Anyone must be able to stop a robotic mower by striking this button with a gloved fist, in rain, and it has to travel 2.5 mm against about 15 N. It rides on two upright stems, 6 mm across and 24 mm to each side of the middle; measured from their tops, M3 screws stand out 3.8 mm, the stems' fixed guides end 2.5 mm below, and a spring 13.5 mm across round each stem ends 3.5 mm above. The well round the button is 65 mm long, 91 mm wide in front and 109 mm behind, with a floor 11 mm below the stems' tops that falls gently to the open front, and 2,000 buttons are needed yearly.

A fist needs a large target, so the cap nearly fills the well: 62 mm long, 88 mm wide in front and 106 mm behind, with at least 1.5 mm free at the sides and behind, and about 2 mm at the rim, as the walls of cap and well lean apart. I mould it in red polycarbonate, which stands blows, with 2.5 mm walls.

Two bosses inside take heat-set M3 inserts and sit on the stems. They also end the stroke: after 2.5 mm they meet the guides, so a blow passes straight down into the housing and not into the switches. Crossed ribs round each boss form the springs' seats, 3.5 mm above the stems' tops.

The rim stays 4.5 mm above the well's floor and follows its slope. At full stroke 2 mm are left, so water can run out to the front and a little grit does not block the button. The upper edges are rounded by 3 mm.

The part in FreeCAD (millimetres):

```python
"""Stop button. z runs up and the front faces -y; the middle between the stems' tops lies at (0, -309, 385)."""

import math
import FreeCAD as App
import Part
from FreeCAD import Vector

BROW_Y = -384
BROW_Z = 362
BROW_RISE = 0.2
BUTTON_Y = -309
BUTTON_L = 62
BUTTON_W = (88, 106)
BUTTON_RISE = 17
BUTTON_GAP, BUTTON_CLEAR, BUTTON_FALL = 1.5, 4.5, 0.1  # beside and under the button; the floor of its well falls to the front, where it is open
STEM_X = 24
STEM_TOP_Z = 385
SPRING_TOP_Z = 388.5
UP = Vector(0, 0, 1)


def tan(degrees):
    return math.tan(math.radians(degrees))


def lofted(*wires):
    return Part.makeLoft(list(wires), True, True)


def across(corners, reach=500):
    """A side view's outline (y, z), drawn right across the robot."""
    points = [Vector(-reach, y, z) for y, z in corners]
    return Part.Face(Part.makePolygon(points + points[:1])).extrude(Vector(2 * reach, 0, 0))


def rib(at, length, z0, z1, t=2.2, draft=0.6):
    """A drafted rib along x with its middle at (x, y), t thick at its root z0."""
    wires = []
    for z, g in ((z0, 0), (z1, abs(z1 - z0) * tan(draft))):
        dx, dy = length / 2 - g, t / 2 - g
        points = [Vector(at[0] + sx * dx, at[1] + sy * dy, z) for sx, sy in ((-1, -1), (1, -1), (1, 1), (-1, 1))]
        wires.append(Part.makePolygon(points + points[:1]))
    return lofted(*wires)


def brow_z(y):
    return BROW_Z + BROW_RISE * (y - BROW_Y)


def brow(lift):
    """All that lies above the brow, the housing's slope round the button, with that slope raised by lift."""
    return across([(BROW_Y - 60, brow_z(BROW_Y - 60) + lift), (BROW_Y + 160, brow_z(BROW_Y + 160) + lift), (BROW_Y - 60, 470)])


def button_plan(z, grow):
    """The button's outline at height z; its corners keep their centres as it grows."""
    (front, rear), half, radius = BUTTON_W, BUTTON_L / 2, 8
    lean = math.atan2((rear - front) / 2, BUTTON_L)
    front_x = front / 2 + radius * math.tan(lean) - radius / math.cos(lean)
    rear_x = rear / 2 - radius * math.tan(lean) - radius / math.cos(lean)
    front_y, rear_y = BUTTON_Y - half + radius, BUTTON_Y + half - radius
    corners = [
        (rear_x, rear_y, -lean, math.pi / 2),
        (-rear_x, rear_y, math.pi / 2, math.pi + lean),
        (-front_x, front_y, math.pi + lean, 3 * math.pi / 2),
        (front_x, front_y, 3 * math.pi / 2, 2 * math.pi - lean),
    ]
    r = radius + grow
    arcs = [[Vector(x + r * math.cos(a), y + r * math.sin(a), z) for a in (start, (start + end) / 2, end)]
            for x, y, start, end in corners]
    edges = []
    for arc, following in zip(arcs, arcs[1:] + arcs[:1]):
        edges.append(Part.Arc(*arc).toShape())
        edges.append(Part.LineSegment(arc[2], following[0]).toShape())
    return Part.Wire(edges)


def well_z(y):
    """The floor of the button's well, which runs out onto the brow."""
    mouth = BUTTON_Y - BUTTON_L / 2 - BUTTON_GAP
    return brow_z(mouth) + BUTTON_FALL * (y - mouth)


def under_button(lift):
    """All that lies below that floor, with the floor raised by lift."""
    front, rear = BUTTON_Y - 80, BUTTON_Y + 80
    return across([(front, 300), (front, well_z(front) + lift), (rear, well_z(rear) + lift), (rear, 300)])


STEMS = [(s * STEM_X, BUTTON_Y) for s in (1, -1)]


def button_body(w=0.0):
    cap = lofted(button_plan(BROW_Z + 10, -w), button_plan(410, -1.5 - w)).cut(brow(BUTTON_RISE - w))
    if w:
        return cap
    top = max(cap.Faces, key=lambda f: f.CenterOfMass.z)
    return cap.makeFillet(3, top.Edges).cut(under_button(BUTTON_CLEAR))


button = button_body()
hollow = button_body(2.5)
for at in STEMS:
    seat = rib(at, 16, SPRING_TOP_Z + 6, SPRING_TOP_Z, 1.7)  # for the springs
    hollow = hollow.cut(seat)
    hollow = hollow.cut(seat.rotated(Vector(*at, 0), UP, 90))
    hollow = hollow.cut(Part.makeCone(4, 4 + 12 * tan(0.55), 12, Vector(*at, STEM_TOP_Z)))
button = button.cut(hollow)
for at in STEMS:
    button = button.cut(Part.makeCylinder(2, 6.5, Vector(*at, STEM_TOP_Z)))  # for heat-set inserts M3

result = button
Part.show(result)
```
